At the foot of a twin-tube damper this body passes oil between cylinder and reservoir: down past eight 22 mm shims in bump, up past one 30 mm check shim in rebound, at up to 0.4 litres a second. Measured from the cylinder's lower end (bore 32 mm, outside 35 mm), the dished bottom cap has a flat floor lying 11.3 mm below, which meets a 20° upward slope at 23 mm diameter in a 6 mm radius, all within a 42 mm bore; the body locates the cylinder and passes 8.9 kN of clamping force to the cap. An 8 mm rivet holds the 0.3 mm shims, with a 0.4 mm spacer and a 24 x 2 mm washer on each side and a head 2.5 mm high, and the check shim has windows on a 16 mm circle; 20,000 a year.

With 18 ports to make, this is a job for pressing and sintering in steel, so every port runs along the axis. Six 2 mm ports on a 16 mm circle feed the lower shims. Twelve on 25 mm lie under the check shim. Ring galleries 0.8 mm deep join the ports, so the shims need no angular alignment.

A 32.04 mm spigot, 4 mm long, presses into the cylinder, whose end rests on a 38 mm shoulder. Below, four feet stand on the cap's slope, their soles cut to the same 20°. The 8 mm gaps between them let oil out to the reservoir. The feet have about 300 mm² of area, so the clamp gives 30 MPa.

The lower shim seat lies 3 mm below the cylinder's end. Shims, spacer, washer and rivet head take 7.3 mm, which leaves 1 mm above the cap. The seat stands 0.5 mm proud so that it can be lapped.

CAD program (CadQuery, mm):

```python
"""Base valve, upright, with Z = 0 at the feet's lowest edge; the cylinder's lower end rests at Z = 10."""

from math import radians, tan
import cadquery as cq

SLIP = 0.2
DISH_ANGLE = 20
BORE = 32
SHIM_D = 22
SHIM_SEAT = 20.4
SHIM_BORE = 8.1
PORT_D, INNER_PCD, INNER_PORTS, OUTER_PCD, OUTER_PORTS = 2, 16, 6, 25, 12
GALLERY_W = 2.8
GALLERY_DEPTH = 0.8
BASE_D, BASE_H, BASE_SPIGOT, BASE_FIT, FEET_H, FEET_BORE, FEET_GAP = 38, 14, 4, BORE + 0.04, 7.5, 30, 8
FEET_TURN, PAD_Z = 45, 7  # the compression shims' seat stands proud between the feet
SLOPE = tan(radians(DISH_ANGLE)) / 2  # of a dish, per mm of diameter


def revolved(*corners):
    """A half section revolved about Z; each corner is (diameter, height)."""
    half = cq.Workplane("XZ").polyline([(d / 2, z) for d, z in corners]).close()
    return half.revolve(360, (0, 0, 0), (0, 1, 0))


def ports(height):
    """Inner ports lead down to the shim stack, outer ports up to the check shim."""
    return (
        cq.Workplane("XY")
        .circle(SHIM_BORE / 2)
        .polarArray(INNER_PCD / 2, 0, 360, INNER_PORTS)
        .circle(PORT_D / 2)
        .polarArray(OUTER_PCD / 2, 180 / OUTER_PORTS, 360, OUTER_PORTS)
        .circle(PORT_D / 2)
        .extrude(height)
    )


def oilways(bottom, top):
    """The ports of a valve body, and the ring galleries that join them under the shims."""
    draft = 2 * GALLERY_DEPTH * tan(radians(12))
    upper = [(pcd - GALLERY_W, pcd + GALLERY_W, top, -GALLERY_DEPTH) for pcd in (INNER_PCD, OUTER_PCD)]
    cutter = ports(top + GALLERY_DEPTH)
    for bore, d, z, depth in (*upper, (INNER_PCD - GALLERY_W, SHIM_SEAT, bottom, GALLERY_DEPTH)):
        cutter = cutter.union(
            revolved((bore - draft, z - depth), (d + draft, z - depth), (d - draft, z + depth), (bore + draft, z + depth))
        )
    return cutter


ledge = BASE_H - BASE_SPIGOT
body = revolved((0, FEET_H), (FEET_BORE, FEET_H), (FEET_BORE, 0), (BASE_D, (BASE_D - FEET_BORE) * SLOPE),
                (BASE_D, ledge), (BASE_FIT, ledge), (BASE_FIT, BASE_H), (0, BASE_H))

# oil reaches the reservoir between four feet
gap = cq.Workplane("XY").box(BASE_D + 1, FEET_GAP, FEET_H, centered=(True, True, False))
for angle in (FEET_TURN, FEET_TURN + 90):
    body = body.cut(gap.rotate((0, 0, 0), (0, 0, 1), angle))

pad = revolved((0, PAD_Z), (SHIM_D, PAD_Z), (SHIM_D + SLIP, FEET_H), (0, FEET_H))

result = body.union(pad).cut(oilways(PAD_Z, BASE_H))
```
